The mast of a toy rover swivels and tilts on a ball, which this piece joins to the mast's foot. The foot's top is a plate 7.9 mm thick, made up of two 3.9 mm beams, one over the other with a gap of 0.1 mm between them, and with a cross hole through both, 4.84 mm across and 1.86 in the arms, one arm narrowed to 4.72 so that it pinches; the piece is pushed in by hand from above. The socket has a spherical seat of 8.04 mm with a 7.1 mm mouth below, which flares from there to the skirt's end at 32 degrees to the axis. Its skirt is 13.6 mm across corners and reaches 2.6 mm below the ball's centre. It must turn all round and tilt 32 degrees without touching the plate, against a friction of 0.08 N m. Yearly need: 30,000.

Tilt decides the height. At 32 degrees the skirt's lowest corner is 2.6 cos 32° + 6.8 sin 32° = 5.8 mm below the ball's centre. I put the centre 7 mm above the plate, which leaves 1.2 mm.

The ball is 8 mm, to run in the 8.04 mm seat. The neck is 4 mm and solid. The friction of 0.08 N m bends it with 80 / 6.3 mm³ = 13 MPa, well within what acetal bears.

Below sits a 5.9 mm collar that stops on the plate, then a cross axle 4.78 mm across and 7.9 mm long, chamfered at its end to lead it in.

The piece is moulded in acetal, which slides well, and parted along an axle rib. A solid 8 mm ball would sink as it cools and lose its shape, so a slide cores it from the pole, 3.6 mm wide and 5 mm deep. The core stops inside the ball, short of the neck.

The model, in CadQuery:

```python
"""Ball axle, drawn upside down: the collar's face that stops on the plate is at z = 0, the axle points up and the ball lies below."""

import math
import cadquery as cq

PITCH = 8
AXLE, AXLE_RIB, AXLE_CHAMFER, END_PLAY = 4.78, 1.8, 0.4, 0.1
COLLAR, COLLAR_T = 5.9, 0.75
DRAFT = 0.6
FOOT_BALL_RISE = 7
FOOT_BALL, FOOT_NECK, BALL_CORE, BALL_CORE_DEPTH = 8, 4, 3.6, 5


def lean(height, angle=DRAFT):
    """How far a drafted wall leans over that height."""
    return height * math.tan(math.radians(angle))


def turned(points):
    """The solid that an outline of (radius, z) sweeps about z."""
    return cq.Workplane("XZ").polyline(points).close().revolve(360, (0, 0), (0, 1))


def axle_stem(low, high):
    """A cross axle with a lead-in at both ends."""
    r, c = AXLE / 2, AXLE_CHAMFER
    corners = (
        cq.Workplane("XY", origin=(0, 0, low))
        .rarray(AXLE + AXLE_RIB, AXLE + AXLE_RIB, 2, 2)
        .rect(AXLE, AXLE)
        .extrude(high - low)
    )
    return turned(
        [(0, low), (r - c, low), (r, low + c), (r, high - c), (r - c, high), (0, high)]
    ).cut(corners)


def axle_end():
    """One hole's length of cross axle on the collar of a pin."""
    collar = cq.Workplane("XY", origin=(0, 0, -COLLAR_T)).circle(COLLAR / 2).extrude(COLLAR_T)
    return collar.union(axle_stem(-AXLE_CHAMFER, PITCH - END_PLAY))


def ball_head(ball, neck, rise):
    """A collar, a neck and a ball, below z = 0."""
    return turned(
        [(0, 0), (COLLAR / 2, 0), (COLLAR / 2, -COLLAR_T), (neck / 2, -2 * COLLAR_T), (neck / 2, -rise), (0, -rise)]
    ).union(cq.Workplane("XY", origin=(0, 0, -rise)).sphere(ball / 2))


def ball_core():
    """The coring of the mast's ball, from its pole"""
    pole = -FOOT_BALL_RISE - FOOT_BALL / 2
    return tapered(BALL_CORE, pole, pole + BALL_CORE_DEPTH)


def tapered(d, root, tip):
    """A round boss or core pin along z, d across at its tip and thicker toward its root."""
    return turned([(0, root), (d / 2 + lean(abs(tip - root)), root), (d / 2, tip), (0, tip)])


result = (
    axle_end()
    .union(ball_head(FOOT_BALL, FOOT_NECK, FOOT_BALL_RISE))
    .cut(ball_core())
)
```
